- Lower half of a hinged, hand-tightened clamp that wedges two pipe flanges together. 20,000 a year.
- Datum: the pipe axis and the level plane through it.
- Flanges: 50.5 mm across, 2.85 mm rims, 20 degree backs, faces 1.55 mm apart when tight.
- Hinge: pin in the plane, 32.5 mm from the axis. The upper jaw's tongue is 8.1 mm wide with a 5.5 mm end radius.
- Bolt: pivots 36 mm out on the other side, 12 mm below the plane, and swings outwards. Its eye is a 12 mm ball, 8.1 mm across its flats.
- Both pins are rivets with 17 mm between the heads. The shank is 6 mm for 12.8 mm, then 5 mm. Heads are 7 mm across.
- Loads: 1.9 kN up at the bolt, 2.1 kN at the hinge, 4 kN from the flanges.
- Wet, washed in detergent, autoclaved at 121 °C.

The arc has to carry a V groove, a pair of ears and a fork, so I cast it in one piece in 304 by the lost-wax process and drill only the pin holes.

The groove's root lies at 26.8 mm radius, 1.55 mm clear of the rims, so the flanges bear on their backs alone. Outside it the band is 4.7 mm thick. Near both ends the flanks run out on tangents, to keep corners off the flanges.

Both slots are 8.6 mm wide, 0.5 mm more than tongue and eye. The hinge slot's floor is 6.5 mm from the pin, 1 mm beyond the tongue's end. The fork's slot ends 7.8 mm behind its pin, clear of the ball.

Holes are 6.1 mm in one cheek and 5.1 mm in the other, to suit the stepped rivets. The 9 mm fork leaves 1.45 mm above the larger hole: about 80 MPa in shear, and the place to watch.

CAD program (CadQuery, mm):

```python
"""Lower jaw."""

from math import acos, cos, degrees, hypot, radians, sin, tan
import cadquery as cq

FLANGE_D, RIM, BEVEL = 50.5, 2.85, 20  # tri-clamp 50.5 face (ISO 2852)
FACE_GAP = 1.55  # between the flanges' faces at full hand torque
JAW_R, LIP_R, JAW_W = 31.5, 23, 17
ROOT_R = 26.8  # root of the V groove, clear of the flanges' rims
RUN_OUT = 25  # at this angle from either end the groove's flanks leave on their tangents
CORNER_R = 1.4
NECK_R = 5
EDGE_R = 1
SLOT_EDGE_R = 0.6
HINGE_Y, EAR_R = -32.5, 5.5
SLOT_W = 8.6
SLOT_FLOOR = 6.5
FORK_Z, FORK_H, FORK_TIP = 7.5, 9, 45.5
BOLT_Y = 36  # the bolt's pivot
EYE_SLOT_Y = 32.5  # centre of the slot's round end, behind the pivot to make room for the eye
PIN_HOLE = 6.1
TENON_HOLE = 5.1
SEAT_Z, PIVOT_Z = FORK_Z + FORK_H, -FORK_Z - FORK_H / 2
HINGE, PIVOT = (HINGE_Y, 0), (BOLT_Y, -PIVOT_Z)  # in a jaw's own plane, arch up
BACK_ANGLE = degrees(acos((JAW_R - EAR_R) / -HINGE_Y))  # lean of the straight back, tangent to band and ear
LIP_ANGLE = degrees(acos((LIP_R + EAR_R) / -HINGE_Y))  # lean of the lip's run-out, tangent to lip and ear


def polar(r, angle, center=(0, 0)):
    return (center[0] + r * cos(radians(angle)), center[1] + r * sin(radians(angle)))


def flange_back(r):
    """Height of the flange's conical back over its face, at radius r."""
    return RIM + (FLANGE_D / 2 - r) * tan(radians(BEVEL))


def jaw_blank():
    """Both jaws seen along the pipe, arch up: ear, straight back, band, fork and lip."""
    ear_out, ear_in = polar(EAR_R, 180 - BACK_ANGLE, HINGE), polar(EAR_R, -LIP_ANGLE, HINGE)
    back, lip = polar(JAW_R, 180 - BACK_ANGLE), polar(LIP_R, 180 - LIP_ANGLE)
    neck, heel = ((JAW_R**2 - SEAT_Z**2) ** 0.5, SEAT_Z), ((LIP_R**2 - FORK_Z**2) ** 0.5, FORK_Z)
    return (
        cq.Workplane("XY", origin=(0, 0, -JAW_W / 2))
        .moveTo(*ear_out)
        .lineTo(*back)
        .threePointArc((0, JAW_R), neck)
        .lineTo(FORK_TIP, SEAT_Z)
        .lineTo(FORK_TIP, FORK_Z)
        .lineTo(*heel)
        .threePointArc((0, LIP_R), lip)
        .lineTo(*ear_in)
        .threePointArc((HINGE_Y - EAR_R, 0), ear_out)
        .close()
        .extrude(JAW_W)
        .edges(cq.selectors.NearestToPointSelector((*neck, 0)))
        .fillet(NECK_R)
        .edges(cq.selectors.NearestToPointSelector((*heel, 0)))
        .fillet(CORNER_R)
        .edges("|Z and >X")
        .fillet(CORNER_R)
    )


def clamp_groove():
    """The V groove. It fits the flanges' backs all round at full hand torque; until then it bears toward its ends,
    where the bolt has least leverage on the band. Its flanks run out on tangents, so that no corner meets a flange."""
    flank = [(r, FACE_GAP / 2 + flange_back(r)) for r in (LIP_R - 1, ROOT_R + 1)]
    profile = [(r, -z) for r, z in flank] + flank[::-1]
    a = radians(RUN_OUT)
    end = cq.Plane(origin=(0, 0, 0), xDir=(cos(a), sin(a), 0), normal=(sin(a), -cos(a), 0))
    run_out = cq.Workplane(end).polyline(profile).close().extrude(LIP_R)
    root = cq.Workplane("XY").cylinder(JAW_W, ROOT_R).rotate((0, 0, 0), (0, 0, 1), -90)
    return (
        cq.Workplane(end)
        .polyline(profile)
        .close()
        .revolve(180 - 2 * RUN_OUT, (0, 0, 0), (0, 1, 0))
        .union(run_out)
        .union(run_out.mirror("YZ"))
        .intersect(root)
        .edges()
        .filter(lambda e: e.geomType() != "LINE" and hypot(e.startPoint().x, e.startPoint().y) > LIP_R)
        .fillet(CORNER_R)
    )


def forked(blank, slot_y, edge_r):
    """A jaw's band: the outline extruded and rounded, with the round-ended slot for the bolt."""
    slot = (
        cq.Workplane("XZ")
        .center(FORK_TIP, 0)
        .slot2D(2 * (FORK_TIP - slot_y) + SLOT_W, SLOT_W)
        .extrude(-JAW_R)
    )
    z = SLOT_W / 2 + 0.5
    return (
        blank.faces("|Z")
        .edges()
        .fillet(EDGE_R)
        .cut(slot)
        .edges(cq.selectors.BoxSelector((0, 0, -z), (FORK_TIP + 1, JAW_R, z), boundingbox=True))
        .edges("(not |Y) or >X")  # the slot's rim, without the lines where its round end begins
        .fillet(edge_r)
    )


def lower_casting():
    slot = (
        cq.Workplane("XY")
        .box(2 * SLOT_FLOOR, JAW_R, SLOT_W)
        .rotate((0, 0, 0), (0, 0, 1), 90 - BACK_ANGLE)
        .translate((HINGE_Y, 0, 0))
    )
    z = SLOT_W / 2 + 0.5
    ear = cq.selectors.BoxSelector((HINGE_Y - 2 * EAR_R, -2 * EAR_R, -z), (0, JAW_R, z), boundingbox=True)
    floor_corners = cq.selectors.ParallelDirSelector(cq.Vector(*polar(1, 180 - BACK_ANGLE), 0))
    return (
        forked(jaw_blank(), EYE_SLOT_Y, SLOT_EDGE_R)
        .cut(slot)
        .edges(ear - floor_corners)
        .fillet(SLOT_EDGE_R)
        .cut(clamp_groove())
    )


holes = (
    cq.Workplane("XY")
    .pushPoints([HINGE, PIVOT])
    .circle(TENON_HOLE / 2)
    .extrude(JAW_W)
    .pushPoints([HINGE, PIVOT])
    .circle(PIN_HOLE / 2)
    .extrude(-JAW_W)
)

result = lower_casting().cut(holes)
```
